A robot's joint drive is packed with grease, and its output turns in a bearing just behind the front face. Something must close the gap round the output.

- Inner neighbour: a turning aluminium ring, 76 mm outside diameter.
- Outer neighbour: the fixed housing lip, 79 mm bore. Measured from the lip's front face, the lip is 2 mm deep and the bearing starts at its end.
- The closure stays with the housing and must not touch the bearing.
- Motion: back and forth, up to 23 rad/s.
- Keep grease in and road dust out. There is no pressure difference.
- Drag must be small, and the aluminium must not be scored.
- Needed: 900 a year.

The gap is only 1.5 mm wide and 2 mm deep, too small for a standard lip seal with its metal case. With no pressure to hold, a soft ring that stays full of grease is enough, and felt does not score aluminium. The rubbing speed is 23 × 0.038 = 0.9 m/s.

The ring is 75 mm inside and 78.9 mm outside. It drops into the 79 mm lip, where it is bonded. Its free width is 1.95 mm. The turning ring leaves it 1.45 mm, so the felt is squeezed by a quarter and keeps touching as it wears. It is 1.5 mm thick, which leaves 0.5 mm to the bearing.

A flat ring can be cut from sheet by laser, with no die to pay for at 900 a year.

CAD program (build123d, mm):

```python
"""Large output seal. Felt that keeps the grease in, squeezed by a quarter of its width by the lock ring."""

from dataclasses import dataclass
from build123d import *

LIP = 3
PINION_TEETH = 12
COVER_FLANGE = 2.5
FELT = 1.5


@dataclass(frozen=True)
class Frame:
    """One size of joint drive. Bearings are bore, outside, width."""

    name: str
    d: float
    length: float
    roller: tuple
    lock_d: float
    lip_bore: float
    needle: tuple
    hexagon: float
    front_bearing: tuple
    rear_bearing: tuple
    module: float
    ring_teeth: int
    pinion_room: float
    sun_module: float
    wheel_face: float
    sun_seat: float
    gap: float
    web: float
    iron: float
    winding: float
    air_gap_d: float
    rotor_bore: float
    pole_ring: tuple
    pole_pairs: int
    tube: float
    pilot: float
    bolt: int
    bolt_r: float
    dowel: int
    plate_screw: int
    plate_r: float
    mount: int
    socket_x: float
    window: float
    phase_pitch: float

    bore = property(lambda f: f.d - 7)
    lock_thread = property(lambda f: f.roller[0] - 0.5)
    ring_d = property(lambda f: f.roller[1] + 1)
    orbit = property(lambda f: f.module * (f.ring_teeth - PINION_TEETH) / 2)
    mount_r = property(lambda f: (f.d + f.ring_d) / 4)
    cover_r = property(lambda f: f.d / 2 - 1.95)
    board_r = property(lambda f: f.d / 2 - 7)
    terminal_r = property(lambda f: f.board_r - 3)
    post_r = property(lambda f: f.module * (f.ring_teeth / 2 - 1.5))
    recess = property(lambda f: round(f.orbit))
    roller_end = property(lambda f: LIP + f.roller[2])
    flange_end = property(lambda f: f.roller_end + 1)
    plate_z = property(lambda f: f.flange_end + f.pinion_room)
    pin_z = property(lambda f: f.flange_end + f.pinion_room / 2)
    plate_end = property(lambda f: f.plate_z + f.needle[2])
    wheel_z = property(lambda f: f.plate_end + f.gap)
    shield_z = property(lambda f: f.wheel_z + f.wheel_face + 2 * f.gap)
    iron_z = property(lambda f: f.shield_z + f.web + f.gap + f.winding)
    iron_end = property(lambda f: f.iron_z + f.iron)
    disc_z = property(lambda f: f.iron_end - 2.5)
    front_z = property(lambda f: f.shield_z + 1)
    rear_z = property(lambda f: f.disc_z - 0.5 - f.rear_bearing[2])
    board_z = property(lambda f: f.iron_end + f.winding + 3 * f.gap)
    housing_end = property(lambda f: f.board_z - 2)
    sill = property(lambda f: f.housing_end + COVER_FLANGE)
    shelf = property(lambda f: f.sill - 1.1)
    phases = property(lambda f: (180 - f.phase_pitch, 180, 180 + f.phase_pitch))


LARGE = Frame("Large", d=107, length=74, roller=(70, 86, 8), lock_d=76, lip_bore=79, needle=(8, 12, 8), hexagon=6.8, front_bearing=(15, 24, 5), rear_bearing=(17, 26, 5),
              module=1, ring_teeth=66, pinion_room=12, sun_module=0.6, wheel_face=5.5, sun_seat=12, gap=0.3, web=1.5, iron=22, winding=2.5,
              air_gap_d=80, rotor_bore=70, pole_ring=(56, 66), pole_pairs=14, tube=10, pilot=30, bolt=6, bolt_r=27, dowel=5,
              plate_screw=4, plate_r=25, mount=5, socket_x=30, window=53, phase_pitch=30)
UP = (Align.CENTER, Align.CENTER, Align.MIN)
f = LARGE
bore = f.lock_d - 1
outside = f.lip_bore - 0.1
width = FELT
edge = 0

with BuildPart() as ring:
    Cylinder(outside / 2, width, align=UP)
    if bore:
        Hole(bore / 2)
    if edge:
        chamfer(ring.edges().filter_by(GeomType.CIRCLE), edge)

result = ring.part
```
